Three indicator lamps on a pool robot's panel shine through a battery case that must stay watertight at 3 m. Design the window for them, 90,000 a year.

Datum: the bed of the panel, where a label plate 1.5 mm thick lies on the PC-ABS case. The plate has a rounded opening of 6.7 by 3.2 mm for each lamp. Behind it the case wall is 2.4 mm thick, with a light hole of 5.9 by 2.4 mm. You may sink a seat round that hole, but leave at least 1.2 mm of wall. Two of the lamps sit only 10 mm apart, one above the other.

The window should end flush with the plate and look dark when its lamp is off. Water presses on it with 30 kPa. Sun, chlorine, and a thumb now and then.

Polycarbonate is clear, tough and welds to PC-ABS, so the joint needs no gasket. A dark tint hides the lamp when it is off.

The piece is a small stepped window. Its raised part, 6.5 by 3 mm, stands 1.5 mm high and fills the plate's opening flush, with 0.1 mm all round. Behind it a flange 1 mm thick reaches 2.6 mm out on every side, to 11.7 by 8.2 mm. That gives the weld a broad ring round the light hole and still leaves 1.8 mm between the two close lamps. The seat leaves 1.4 mm of case wall.

Water pushes the flange onto its seat, with about 2.5 N at 30 kPa, so the weld isn't pulled open. Moulding is simple: the parting lies at the flange and both steps draw straight.

The model, in FreeCAD:

```python
"""Lamp lens."""

import math
import FreeCAD as App
import Part
from FreeCAD import Vector

DRAFT = 1.0
PANEL_T = 1.5
LAMP = (6.5, 3)
LENS_FLANGE = 2.6


def lean(depth, draft=DRAFT):
    """How far a drafted face moves over that depth."""
    return abs(depth) * math.tan(math.radians(draft))


def oblong(width, height):
    return width, height, min(width, height) / 2 - 0.1


def inset(shape, by):
    """The outline moved inward, with its radii."""
    width, height, r = shape
    return width - 2 * by, height - 2 * by, r - by


def outline(shape, w=0):
    width, height, r = shape
    x, y = width / 2 - r, height / 2 - r
    runs = []
    for k, (cx, cy) in enumerate([(x, y), (-x, y), (-x, -y), (x, -y)]):
        angles = [math.radians(90 * k + a) for a in (0, 45, 90)]
        runs.append([Vector(cx + r * math.cos(a), cy + r * math.sin(a), w) for a in angles])
    edges = []
    for run, after in zip(runs, [*runs[1:], runs[0]]):
        edges.append(Part.Arc(*run).toShape())
        edges.append(Part.LineSegment(run[-1], after[0]).toShape())
    return Part.Wire(edges)


def prism(shape, w0, w1, draft=DRAFT):
    """The outline extruded from w0 to w1, narrowing by the draft."""
    return Part.makeLoft([outline(shape, w0), outline(inset(shape, lean(w1 - w0, draft)), w1)], True, True)


shape = oblong(*LAMP)

window = prism(inset(shape, -LENS_FLANGE), 0, -1).fuse(prism(shape, 0, PANEL_T)).removeSplitter()

result = window
Part.show(result)
```
